The carriage slides along a beam and carries an upright arm that slides through it.

Datum: where the arm's axis crosses the guides' plane; x along the beam, y across, z up.
- Guides 16 in diameter at y ±85, each in two ball bushes 28 x 37. Beam channels round them are 47 high, back walls at y ±110.
- Two rail blocks, 34 wide, at z -40 and 50, on a face at x -28; M4 screws on a 26 mm square.
- Arm cylinder: M22 x 1.5 nose at x 0, y 42, shoulder at z -51.
- Kick cylinder rod: M8, on the x axis.
- Absorbers M12 x 1: one along x at y -63, z -41; two upright at x 0, y -33, one facing up, one down.
- Cable support: M5 at x -10 and 14, z 59, on a face at y -52.
- Hanger of the arm's drop lock: M5 at x ±11.5, z -66, on a face at y -52.
- Conduit plate: M5 at x -33.5, y -14 and 20, on the top face at z 83.
- A jammed arm puts 213 N m on it about y.
- 600 a year.

So many seats in different directions call for one stiff body. A sand casting in A356 gives it, and milling from five sides puts every face in relation to the bush bores. Both bores are made in one set-up.

The bushes on each guide have their middles 110 mm apart, so 213 N m puts 0.97 kN on each of the four. A standard ball bush of this size bears 1.18 kN at rest. Housings 76 long would be enough to hold the bushes, but with the middles only 54 mm apart a jammed arm would put about 2.0 kN on each and overload them by two thirds. So the housings are 132 long, and the further 56 mm lie all away from the kick cylinder. The bushes stand out 9 mm at the back and 6 mm in front. The rear stop's designer is asked to set the stop 56 mm further back on the guides and to give it a screw that stands out 56 mm to the absorber, or the bushes would strike the stop first. A full kick of 120 mm then needs the cylinder set 24 mm further out along the beam. Round the 28.03 bores 6.4 mm of wall remains at the back and, because of the draft, 3.7 mm at the front end. The housings are cast solid and then bored, so the thin end still fills. They leave 3 mm to the channel above and below. The 0.03 mm is room for retaining compound.

The back wall is 12 mm thick where the rail blocks sit, with the M4 heads sunk from behind. A lug 22 mm deep is threaded for the arm cylinder's nose. A tall side wall at y -52 carries the cable support and both upright absorbers, and a 13 mm lug on it holds the third. Everything draws toward one side, so the mould parts at the back face.

The part in build123d (millimetres):

```python
"""Carriage."""

from functools import cache
from build123d import *

PX = (1, 0, 0)
NX = (-1, 0, 0)
NY = (0, -1, 0)
PZ = (0, 0, 1)
NZ = (0, 0, -1)
PITCH = {3: 0.5, 4: 0.7, 5: 0.8, 6: 1, 8: 1.25, 10: 1.5, 12: 1.75, 16: 2}
CLEAR = {3: 3.4, 4: 4.5, 5: 5.5, 6: 6.6, 8: 9, 10: 11}
SINK = {4: 8, 5: 10, 6: 11, 8: 14}  # counterbores for socket heads
LEAD = 0.5  # lead-in chamfer
DRAFT, STOCK = 1.2, 2  # castings: draft angle, machining stock
GUIDE_Y = 85
KICK_BUFFER_Y, KICK_BUFFER_Z = -63, -41
NOSE_D = 22
BACK_X, BLOCK_X, CARRIAGE_X, CARRIAGE_Z = -40, -28, 22, (-73, 83)
FRONT_Y, LUG_Y = -52, -21
BUSH = (16, 28, 37)
BUSH_SEAT = BUSH[1] + 0.03  # with room for retaining compound
HOUSING_D, HOUSING_END = 40, 92  # so long that the bushes' middles are 110 apart
BLOCK_Z, BLOCK_HOLES = (-40, 50), 26  # size 15 guide blocks
LIFT_Y, LIFT_SEAT_Z, LIFT_LUG, LIFT_SCREW_Z = 42, -51, 19, -62  # the arm cylinder
BUFFER_Y = -33
UP_LUG_Z = -47
KICK_LUG_X = (-2, 11)
HANGER_SCREWS = [(-11.5, -66), (11.5, -66)]
CHAIN_FOOT_SCREWS = [(-10, 59), (14, 59)]
TOP_SCREWS = [(-33.5, -14), (-33.5, 20)]


def facing(point, way, x=None):
    """A place whose z axis points that way."""
    return Plane(origin=point, x_dir=x, z_dir=way).location


def outline(plane, *points):
    """A closed outline on a plane; a third number rounds that corner."""
    if sum(a[0] * b[1] - a[1] * b[0] for a, b in zip(points, points[1:] + points[:1])) < 0:
        points = points[::-1]
    with BuildSketch() as sketch:
        with BuildLine():
            Polyline(*(p[:2] for p in points), close=True)
        make_face()
        for p in points:
            if len(p) > 2:
                fillet(sketch.vertices().sort_by_distance((*p[:2], 0))[0], p[2])
    return plane * sketch.sketch.face()


def panel(plane, u, v, radius=0):
    """A rectangle from u[0] to u[1] and from v[0] to v[1]."""
    corner = (radius,) if radius else ()
    return outline(plane, (u[0], v[0], *corner), (u[1], v[0], *corner), (u[1], v[1], *corner), (u[0], v[1], *corner))


def front(y=0):
    """The plane at that y, with x across and z up; it faces -y."""
    return Plane.XZ.offset(-y)


def side(x=0):
    """The plane at that x, with y across and z up; it faces +x."""
    return Plane.YZ.offset(x)


def inside_corners(part):
    """The sharp inside edges of a casting, where its pattern gets a fillet."""
    beside = {}
    for face in part.faces():
        for edge in face.edges():
            beside.setdefault(edge, []).append(face)
    found = []
    for edge, faces in beside.items():
        if len(faces) == 2 and edge.length > 0.01:
            a, b = (face.normal_at(edge @ 0.5) for face in faces)
            if a.dot(b) < 0.9 and part.is_inside(edge @ 0.5 + (a - b).normalized() * 0.3):
                found.append(edge)
    return found


def Block(x, y, z, mode=Mode.ADD):
    """A box between two values on each axis."""
    corner = Plane((min(x), min(y), min(z)))
    return BasePartObject(Solid.make_box(*(abs(b - a) for a, b in (x, y, z)), corner), mode=mode)


def Drilled(*steps, point=False, lead=0, above=0):
    """A stepped hole down from the current place. Each step is (diameter, depth); a blind one ends in the drill's point."""
    r = steps[0][0] / 2
    points = [(0, above), (r + lead, above)] + [(r + lead, 0), (r, -lead)][not above :] * bool(lead)
    for (d, depth), after in zip(steps, [*steps[1:], None]):
        points += [(d / 2, -depth)] + ([(after[0] / 2, -depth)] if after else [(0, -depth - 0.18 * d * point)])
    return BasePartObject(Solid.revolve(outline(Plane.XZ, *points), 360, Axis.Z), mode=Mode.SUBTRACT)


def Tapped(d, depth, through=False, pitch=None, above=0):
    """A tapped hole at its major diameter; under a blind thread the core runs on for three pitches."""
    pitch = pitch or PITCH[d]
    core = [] if through else [(round(d - pitch + 0.01, 1), depth + 3 * pitch)]
    return Drilled((d, depth), *core, point=not through, above=above)


def at_front(y, points):
    return [facing((x, y, z), NY) for x, z in points]


def at_top(z, points):
    return [facing((x, y, z), PZ) for x, y in points]


def at_left(x, points):
    return [facing((x, y, z), NX) for y, z in points]


def at_right(x, points):
    return [facing((x, y, z), PX) for y, z in points]


def grid(centre, across, high=None):
    """The four corners of a hole pattern."""
    return [(centre[0] + i * across / 2, centre[1] + j * (high or across) / 2) for i in (-1, 1) for j in (-1, 1)]


def span(centre, size):
    return centre - size / 2, centre + size / 2


GUIDES = [(-GUIDE_Y, 0), (GUIDE_Y, 0)]
BLOCK_SCREWS = [p for z in BLOCK_Z for p in grid((0, z), BLOCK_HOLES)]


@cache
def carriage_body():
    """The carriage as moulded; the flask parts at its back."""
    x, (z0, z1) = BACK_X - STOCK, (CARRIAGE_Z[0] - STOCK - 1, CARRIAGE_Z[1] + STOCK + 1)
    y = FRONT_Y - STOCK - 1
    wall = [(y, z1, 3), (y, KICK_BUFFER_Z + 12, 4), (KICK_BUFFER_Y - 12, KICK_BUFFER_Z + 12, 8), (KICK_BUFFER_Y - 12, KICK_BUFFER_Z - 12, 8), (y, KICK_BUFFER_Z - 12, 4), (y, z0, 3),
            (LUG_Y, z0, 3), (LUG_Y, UP_LUG_Z + STOCK + 1, 3), (FRONT_Y + 8, UP_LUG_Z + STOCK + 1, 3), (FRONT_Y + 8, z1 - 20, 3), (LUG_Y, z1 - 20, 3), (LUG_Y, z1, 3)]
    with BuildPart() as carriage:
        extrude(panel(side(x), (y + 4, 30), (z0 + 0.5, z1 - 0.5), 4), BLOCK_X + STOCK - x, taper=DRAFT)
        extrude(outline(side(x), *wall), CARRIAGE_X - x, taper=DRAFT)
        extrude(panel(side(x), span(LIFT_Y, 2 * LIFT_LUG), (z0, LIFT_SEAT_Z + STOCK + 1), 4), LIFT_LUG - x, taper=DRAFT)
        extrude(panel(side(x), (22, GUIDE_Y), (-15, 15), 4), 25, taper=DRAFT)
        extrude(panel(side(x), (-GUIDE_Y, FRONT_Y + 4), (-7, 7), 3), CARRIAGE_X - 3 - x, taper=DRAFT)
        with BuildSketch(side(x)):
            with Locations(GUIDES):
                Circle(HOUSING_D / 2 + 0.5)
        extrude(amount=HOUSING_END - x, taper=DRAFT)
        fillet(inside_corners(carriage.part), 3)
    return carriage.part


@cache
def make_carriage():
    z0, z1 = CARRIAGE_Z
    with BuildPart() as carriage:
        add(carriage_body())
        Block((BACK_X, 100), (-150, 150), CARRIAGE_Z, mode=Mode.INTERSECT)
        Block((BLOCK_X, BLOCK_X + 5), span(0, 37), (z0, z1), mode=Mode.SUBTRACT)  # seat of the guide blocks
        Block((-50, 50), (FRONT_Y - 10, FRONT_Y), (22, z1), mode=Mode.SUBTRACT)  # seat of the chain foot
        for x in ((-60, KICK_LUG_X[0]), (KICK_LUG_X[1], 50)):  # the front face, leaving the absorber's lug
            extrude(panel(front(FRONT_Y), x, (z0 - 20, -24), 8.5), 40, mode=Mode.SUBTRACT)
        Block((-50, 50), (-90, FRONT_Y), (z0, KICK_BUFFER_Z - 13), mode=Mode.SUBTRACT)
        Block((-16, 30), (LIFT_Y - 22, LIFT_Y + 22), (LIFT_SEAT_Z, LIFT_SEAT_Z + 6), mode=Mode.SUBTRACT)
        extrude(panel(side(BACK_X), (30.3, LIFT_Y + 32), (LIFT_SEAT_Z, LIFT_SEAT_Z + 24), 8.5), 30, mode=Mode.SUBTRACT)
        extrude(panel(side(-12), (BUFFER_Y - 13.5, BUFFER_Y + 20), (UP_LUG_Z, UP_LUG_Z + 12), 5.2), 40, mode=Mode.SUBTRACT)  # seat of the absorber's nut
        with Locations(at_left(BACK_X, GUIDES)):
            Drilled((BUSH_SEAT, 140), lead=LEAD)
        with Locations(at_left(BACK_X, [(0, 0)])):
            Tapped(8, 16, through=True)
        with Locations(at_left(BACK_X, BLOCK_SCREWS)):
            Drilled((SINK[4], 4.5), (CLEAR[4], 16))
        with Locations(at_right(KICK_LUG_X[1], [(KICK_BUFFER_Y, KICK_BUFFER_Z)])):
            Tapped(12, KICK_LUG_X[1] - KICK_LUG_X[0], through=True)
        with Locations(facing((0, LIFT_Y, z0), NZ)):
            Tapped(NOSE_D, LIFT_SEAT_Z - z0, through=True, pitch=1.5)
        with Locations(at_right(LIFT_LUG, [(LIFT_Y, LIFT_SCREW_Z)])):
            Tapped(6, LIFT_LUG, through=True)  # locks the cylinder with its ports turned outward
        with Locations(facing((0, BUFFER_Y, z0), NZ)):
            Drilled((17, 5), (12, UP_LUG_Z - z0))
        with Locations((0, BUFFER_Y, z1)):
            Tapped(12, 28, through=True)
        with Locations(at_top(z1, TOP_SCREWS) + at_front(FRONT_Y, HANGER_SCREWS)):
            Tapped(5, 10)
        with Locations(at_front(FRONT_Y, CHAIN_FOOT_SCREWS)):
            Tapped(5, 10, through=True)
    return carriage.part


result = make_carriage()
```
